Design the disc that breaks liquid into drops under each rotor of a spraying drone. It mounts on a small motor hanging shaft down: taking the motor's 12 mm seat as datum, an M6 stud reaches 12 mm below it, and the 28 mm motor body begins 1 mm above. A fixed 5.5 mm tube, 17.5 mm from the axis, ends 3 mm below the seat and delivers up to 2.1 L/min of pesticide. The disc turns at up to 15,000 rpm on 0.045 N m, must throw the liquid evenly all round, and must keep it off the motor. 32,000 a year.

Torque sets the diameter. At 54 mm the rim runs at 42 m/s, and 0.035 kg/s x 42 m/s x 0.027 m = 0.040 N m. A 60 mm disc would need 0.049 and overload the motor.

The working floor lies 8 mm below the seat, 5 mm under the end of the tube. Between them rises a 20 mm hub, which slings creeping liquid outward before it can climb to the motor. The hub is 4 mm thick on the stud and hollow below, so an M6 nut sits mostly inside it.

Thirty vanes, 1.4 mm thick and 5 mm high, stand on the last 6 mm of the floor. They bring the liquid up to rim speed and split it into thirty equal streams. The liquid crosses them in about 0.5 ms, an eighth of the 4 ms turn, so with the tube as it stands, feeding one spot, most of it leaves on one side and the disc does not throw evenly all round. The tube's designer is therefore asked to end it, before the disc is made, in a fixed ring with six 1.5 mm outlets, 60° apart and 17.5 mm from the axis, the nearest two 30° either side of the tube so that neither takes its jet. A sixth of the liquid then leaves in every 60°. The ring is as wide as the tube and 4 mm high, with its underside 3 mm below the seat; it clears the hub, and stands 0.5 mm inside the vanes.

Acetal resists the liquids and moulds precisely. The floor is 2 mm thick, and the even pattern keeps the disc balanced. The 6.1 mm bore centres it on the stud.

The part in build123d (millimetres):

```python
"""Spray disc. z = 0 bears on the motor's seat; the raised hub slings liquid away from the motor and hides the nut."""

from build123d import *

DISC_D = 54
DISC_HUB = 4
DISC_FLOOR = -8
DISC_VANES = 30


def turned(profile):
    """A solid of revolution about Z from corners (r, z)."""
    return Solid.revolve(Face(Wire.make_polygon([(r, 0, z) for r, z in profile])), 360, Axis.Z)


def spin(profile, spots=((0, 0),), mode=Mode.ADD, plane=Plane.XY):
    """Revolves a profile at each spot."""
    add([plane * Pos(*spot) * turned(profile) for spot in spots], mode=mode)


r, floor = DISC_D / 2, DISC_FLOOR
with BuildPart() as disc:
    spin([(3.05, 0), (10, 0), (10.5, floor + 1), (11.5, floor), (r, floor), (r - 0.1, floor - 2), (8.5, floor - 2), (8.2, -DISC_HUB), (3.05, -DISC_HUB)])
    with BuildSketch(Plane.XY.offset(floor)):
        with PolarLocations(r - 3.2, DISC_VANES):
            Rectangle(6, 1.4)
    extrude(amount=5, taper=2)

result = disc.part
```
